Setting a pair of dividers comes down to one nut, turned by finger and thumb. One turn moves the points by up to 2.7 mm, and the user wants to hit a rule's graduation.

It runs on an M3.5 × 0.6 screw and pushes a loose washer, whose outer face is the datum. The washer is 6.6 mm across and has a 90° cup, 5.5 mm at the mouth, around a 3.7 mm bore. The nut should centre itself there and turn with little drag. Behind the nut, a stop with a 4.5 mm flat face ends its travel. Keep the nut within 8 mm behind the datum, or it takes range from the tool.

A leg lies 3.8 mm below the screw's axis and ends 1 mm short of the datum on the washer's side. Fingers must reach the grip without touching it.

Load: about 8 N, with 0.3 N m of twist at worst. Oily hands, indoors; 20,000 a year.

Every feature lies round one axis, so the nut is turned from 11SMnPb30 bar, knurled, tapped and blackened.

A conical nose, 5.7 mm falling to 4.1 mm over 0.8 mm, sits in the washer's cup. It touches before the shoulder does and leaves 0.1 mm there, so only the cones rub.

The grip is an 11 mm rim with 40 straight teeth. One tooth is 2.7/40 = 0.07 mm at the points, fine enough for a graduation. At 0.3 N m the fingers push with 300/5.5 = 55 N.

The rim starts 4.1 mm behind the shoulder, which keeps the fingers away from the leg. Between them the nut narrows to a neck of 1.6 mm radius that a form tool can reach.

An 8.8 mm boss behind the rim meets the stop. The body ends 6.8 mm behind the shoulder, and with the nose that gives 7.6 mm of thread.

CAD program (FreeCAD, mm):

```python
"""Adjusting nut: z = 0 is its shoulder, 0.1 mm behind the datum; +Z runs towards the stop."""

import math

import FreeCAD as App
import Part
from FreeCAD import Vector

KNURL_DEPTH = 0.2
NUT_TEETH = 40
THREAD_D = 3.5
WASHER_D = 6.6
CUP_D = 5.5
NUT_D, NUT_LENGTH, NUT_CHAMFER = 11, 6.8, 0.3
NOSE_LENGTH, NOSE_GAP = 0.8, 0.1
LIP_LENGTH, NECK_R = 0.6, 1.6
FLARE_D, FLARE_AT = 7.2, 3
RIM_FROM, RIM_TO = 4.1, 5.7
BOSS_D = 8.8
NOSE_D = CUP_D + 2 * NOSE_GAP

lip, flare = Vector(WASHER_D / 2, 0, LIP_LENGTH), Vector(FLARE_D / 2, 0, FLARE_AT)
tip = Vector(NOSE_D / 2 - NOSE_LENGTH, 0, -NOSE_LENGTH)

# The neck curves in towards the axis
chord = flare - lip
sag = NECK_R - math.sqrt(NECK_R**2 - (chord.Length / 2) ** 2)
inward = Vector(-chord.z, 0, chord.x).normalize()
neck = Part.Arc(lip, (lip + flare) * 0.5 + inward * sag, flare).toShape()

outline = Part.makePolygon(
    [
        flare,
        Vector(NUT_D / 2, 0, RIM_FROM),
        Vector(NUT_D / 2, 0, RIM_TO - NUT_CHAMFER),
        Vector(NUT_D / 2 - NUT_CHAMFER, 0, RIM_TO),
        Vector(BOSS_D / 2, 0, RIM_TO),
        Vector(BOSS_D / 2, 0, NUT_LENGTH - NUT_CHAMFER),
        Vector(BOSS_D / 2 - NUT_CHAMFER, 0, NUT_LENGTH),
        Vector(THREAD_D / 2, 0, NUT_LENGTH),
        Vector(THREAD_D / 2, 0, -NOSE_LENGTH),
        tip,
        Vector(NOSE_D / 2, 0, 0),
        Vector(WASHER_D / 2, 0, 0),
        lip,
    ]
)
profile = Part.Face(Part.Wire([neck] + outline.Edges))
nut = profile.revolve(Vector(0, 0, 0), Vector(0, 0, 1), 360)

groove = Part.Face(
    Part.makePolygon(
        [
            Vector(NUT_D / 2 + KNURL_DEPTH, 0, 0),
            Vector(NUT_D / 2, KNURL_DEPTH, 0),
            Vector(NUT_D / 2 - KNURL_DEPTH, 0, 0),
            Vector(NUT_D / 2, -KNURL_DEPTH, 0),
            Vector(NUT_D / 2 + KNURL_DEPTH, 0, 0),
        ]
    )
).extrude(Vector(0, 0, NUT_LENGTH))
knurl = [
    groove.rotated(Vector(0, 0, 0), Vector(0, 0, 1), i * 360 / NUT_TEETH)
    for i in range(NUT_TEETH)
]

result = nut.cut(knurl)
Part.show(result)
```
